This part closes the front of a small servo motor, carries its front bearing and bolts it to the machine; 20,000 are needed a year. Measured rearward from the mounting face, it offers a 40 mm square face with a 30 h7 pilot 2.5 mm high and two M4 screws on a 46 mm circle across one diagonal, driven from behind; an 8 mm shaft passes through, a 22 mm bearing lies at 1 to 8 mm with a 25 N wave washer before its sliding outer ring, and potted windings of 33.4 mm diameter begin at 9.2 mm. The frame meets it at 10 mm with a 36 mm bore, corner grooves for the M4 screws, two M3 tie screws at (-15, 15) and (15, -15) whose tips reach 5.5 mm, and a 2 mm dowel standing out 2 mm at (10.5, -17.5); the bearing brings 109 N radially and the frame 0.955 N m. The motor runs on 200 V, and the flange is earthed through the frame's bare end face, which the tie screws clamp against it.

The pilot, bearing seat and frame spigot must share one axis, and the mounting face and the joint face at 10 mm must lie square to it; the rest, but for the holes, is only shape. I die-cast it in A380 and turn the fits and both faces. The joint face stays bare, since it earths the flange. Two corners are cut back to ears 5 mm thick, which gives the M4 heads a straight way in, and a 0.6 mm blend runs round each ear's root.

The bearing sits in a 26 mm boss, so 2 mm of wall surrounds it. A cored pocket round the boss avoids a thick lump of metal, and four 2 mm ribs tie the boss to the rim. The boss stops at 8.4 mm, 0.8 mm short of the potting. The washer has the first millimetre of the seat.

A 35.97 mm spigot, 1.5 mm long, centres the frame. The M3 threads run 5.5 mm deep and the screws engage 4.5 mm. The dowel's hole is 2.1 mm, since the dowel only clocks the joint. The shaft passes an 8.5 mm hole, a gap of 0.25 mm all round.

The part in FreeCAD (millimetres):

```python
"""Front flange."""

import FreeCAD as App
import Part
from FreeCAD import Vector
from math import cos, radians, sin, tan

SIDE, CORNER_R = 40, 2.5
GROOVE_OFF, GROOVE_R, GROOVE_EDGE_R = 12, 5, 1.2  # two corner grooves give an M4 screw and its key a way to the ears
FLANGE_L = 10
DRAFT, CORE_DRAFT, LEAD_IN = 1, 3, 0.3
TIE_OFF = 15
TIE_D = 3
TIE_SPOTS = [(-TIE_OFF, TIE_OFF), (TIE_OFF, -TIE_OFF)]
DOWEL_SPOT = (10.5, -17.5)
DOWEL_OUT = 2
DOWEL_HOLE = 2.1
DOWEL_ROOM = 0.6
PILOT_D, PILOT_L, MOUNT_PCD, MOUNT_HOLE, MOUNT_ANGLE, EAR_L, EAR_BLEND = 30, 2.5, 46, 4.3, 45, 5, 0.6
MOUTH_D, MOUTH_L, SHAFT_GAP_D = 12, 1, 8.5
SPIGOT_D, SPIGOT_BORE, SPIGOT_L = 35.97, 33.8, 1.5
FRONT_BOSS_D, FRONT_BOSS_END, FRONT_POCKET_AT, RIB_W = 26, 8.4, 3, 2
TIE_THREAD_L, TIE_DRILL_L = 5.5, 7.2
RESIN_FROM = 9.2
FRONT_BEARING = (8, 22, 7, 12.5, 13)

ORIGIN, X_AXIS, Z_AXIS = Vector(0, 0, 0), Vector(1, 0, 0), Vector(0, 0, 1)


def polar(r, angle):
    return r * cos(radians(angle)), r * sin(radians(angle))


def turned(point, angle):
    c, s = polar(1, angle)
    return (point[0] * c - point[1] * s, point[0] * s + point[1] * c, *point[2:])


def pair(pcd, angle):
    return [polar(pcd / 2, angle), polar(pcd / 2, angle + 180)]


MOUNT_SPOTS = pair(MOUNT_PCD, MOUNT_ANGLE)


def rounded(corners):
    """A closed wire from corners (x, y) or (x, y, radius)."""
    points = [Vector(c[0], c[1], 0) for c in corners]
    bends = []
    for i, corner in enumerate(corners):
        p = points[i]
        if len(corner) == 2:
            bends.append((p, None, p))
            continue
        r = corner[2]
        back = (points[i - 1] - p).normalize()
        ahead = (points[(i + 1) % len(points)] - p).normalize()
        half = back.getAngle(ahead) / 2
        middle = (back + ahead).normalize() * (r / sin(half) - r)
        bends.append((p + back * (r / tan(half)), p + middle, p + ahead * (r / tan(half))))
    edges = []
    for i, (start, middle, end) in enumerate(bends):
        if middle is not None:
            edges.append(Part.Arc(start, middle, end).toShape())
        edges.append(Part.LineSegment(end, bends[(i + 1) % len(bends)][0]).toShape())
    return Part.Wire(edges)


def square_corners(inset=0.0):
    """The full square section at the ears."""
    h, r = SIDE / 2 - inset, CORNER_R - inset
    return [(h, -h, r), (h, h, r), (-h, h, r), (-h, -h, r)]


def body_corners(inset=0.0):
    """The motor's section: a square with two grooved corners."""
    h, g, edge_r = SIDE / 2 - inset, GROOVE_OFF - inset, GROOVE_EDGE_R - inset
    half = [(h, -h, CORNER_R - inset), (h, g, edge_r), (g, g, GROOVE_R + inset), (g, h, edge_r)]
    return [*half, *[turned(c, 180) for c in half]]


def drafted(corners, start, end, angle=DRAFT):
    """An outline drawn out from z = start to z = end; it narrows by the angle as it goes."""
    inset = abs(end - start) * tan(radians(angle))
    near = rounded(corners(0)).translated(Vector(0, 0, start))
    far = rounded(corners(inset)).translated(Vector(0, 0, end))
    return Part.makeLoft([near, far], True, True)


def drill_point(d):
    return d / 2 / tan(radians(59))


def lathe(profile):
    """A round body from its half section (r, z) or (r, z, radius)."""
    return Part.Face(rounded(profile).rotated(ORIGIN, X_AXIS, 90)).revolve(ORIGIN, Z_AXIS, 360)


def tapped_hole(d, pitch, thread, depth):
    """The room of a blind tapped hole, from z = 0 downward."""
    return stepped_hole(d, thread, d - pitch, depth)


def stepped_hole(d, length, core, depth):
    """The room of a blind hole that is opened up to d along length, from z = 0 downward."""
    return lathe([(0, 0), (d / 2, 0), (d / 2, -length), (core / 2, -length), (core / 2, -depth), (0, -depth - drill_point(core))])


def dowel_hole():
    """The room in a casting for the frame's dowel, from z = 0 downward."""
    r, depth = DOWEL_HOLE / 2, DOWEL_OUT + DOWEL_ROOM
    return lathe([(0, 0), (r + LEAD_IN, 0), (r, -LEAD_IN), (r, -depth), (0, -depth - drill_point(DOWEL_HOLE))])


def ear_blend():
    """A blend runs round the root of each ear"""
    g, b, y = GROOVE_OFF, EAR_BLEND, GROOVE_OFF + GROOVE_R
    sides = Part.makePolygon([Vector(g + b, y, EAR_L), Vector(g + b, y, EAR_L - b), Vector(g - b, y, EAR_L - b),
                              Vector(g - b, y, EAR_L + b), Vector(g, y, EAR_L + b)])
    k = b * (1 - cos(radians(45)))
    hollow = Part.Arc(Vector(g, y, EAR_L + b), Vector(g + k, y, EAR_L + k), Vector(g + b, y, EAR_L)).toShape()
    section = Part.Face(Part.Wire([*sides.Edges, hollow]))
    centre, straight = Vector(y, y, 0), SIDE / 2 - GROOVE_EDGE_R - y
    return [section.extrude(Vector(0, straight, 0)),
            section.revolve(centre, Z_AXIS, 90),
            section.rotated(centre, Z_AXIS, 90).extrude(Vector(straight, 0, 0))]


def flange_body(front=0.0, rear=FLANGE_L):
    """The flange's outside as cast; it is widest at the back of the ears."""
    body = drafted(square_corners, EAR_L, front).fuse(drafted(body_corners, EAR_L, rear))
    blend = ear_blend()
    return body.multiFuse([*blend, *[s.rotated(ORIGIN, Z_AXIS, 180) for s in blend]]).removeSplitter()


def flange_pocket():
    """Cored room round the bearing boss, with four ribs"""
    top, lean = FLANGE_L + SPIGOT_L + 1, tan(radians(CORE_DRAFT))
    outer = lambda z: SPIGOT_BORE / 2 + (z - RESIN_FROM) * lean
    boss = FRONT_BOSS_D / 2
    room = lathe([(0, top), (0, FRONT_BOSS_END), (boss, FRONT_BOSS_END, 0.5), (boss + (FRONT_BOSS_END - FRONT_POCKET_AT) * lean, FRONT_POCKET_AT, 1),
                  (outer(FRONT_POCKET_AT), FRONT_POCKET_AT, 1), (outer(top), top)])

    def rib_corners(inset=0.0):
        x, l, w = boss + 2, 7 / 2 - inset, RIB_W / 2 - inset
        return [(x - l, -w), (x + l, -w), (x + l, w), (x - l, w)]

    rib = drafted(rib_corners, FRONT_BOSS_END - 1, -1, -CORE_DRAFT)
    for angle in (0, 90, 180, 270):
        room = room.cut(rib.rotated(ORIGIN, Z_AXIS, angle))
    return room


seat, c, end = FRONT_BEARING[1] / 2, LEAD_IN, FLANGE_L + SPIGOT_L
flange = flange_body()
flange = flange.fuse(lathe([(0, -PILOT_L), (PILOT_D / 2 - c, -PILOT_L), (PILOT_D / 2, c - PILOT_L), (PILOT_D / 2, 0), (0, 0)]))  # pilot
flange = flange.fuse(lathe([(0, FLANGE_L), (SPIGOT_D / 2, FLANGE_L), (SPIGOT_D / 2, end - c), (SPIGOT_D / 2 - c, end), (0, end)]))  # spigot
flange = flange.removeSplitter()
flange = flange.cut(flange_pocket())
flange = flange.cut(lathe([(0, -PILOT_L), (MOUTH_D / 2, -PILOT_L), (MOUTH_D / 2, MOUTH_L - PILOT_L), (SHAFT_GAP_D / 2, MOUTH_L - PILOT_L), (SHAFT_GAP_D / 2, 0), (seat, 0),
                           (seat, FRONT_BOSS_END - c), (seat + c, FRONT_BOSS_END), (0, FRONT_BOSS_END)]))  # shaft gap and bearing seat H7
mount_hole = lathe([(0, 0), (MOUNT_HOLE / 2 + c, 0), (MOUNT_HOLE / 2, -c), (MOUNT_HOLE / 2, -EAR_L), (0, -EAR_L)])
for x, y in MOUNT_SPOTS:
    flange = flange.cut(mount_hole.translated(Vector(x, y, EAR_L)))
for x, y in TIE_SPOTS:
    flange = flange.cut(tapped_hole(TIE_D, 0.5, TIE_THREAD_L, TIE_DRILL_L).translated(Vector(x, y, FLANGE_L)))
flange = flange.cut(dowel_hole().translated(Vector(*DOWEL_SPOT, FLANGE_L)))

result = flange.removeSplitter()
Part.show(result)
```
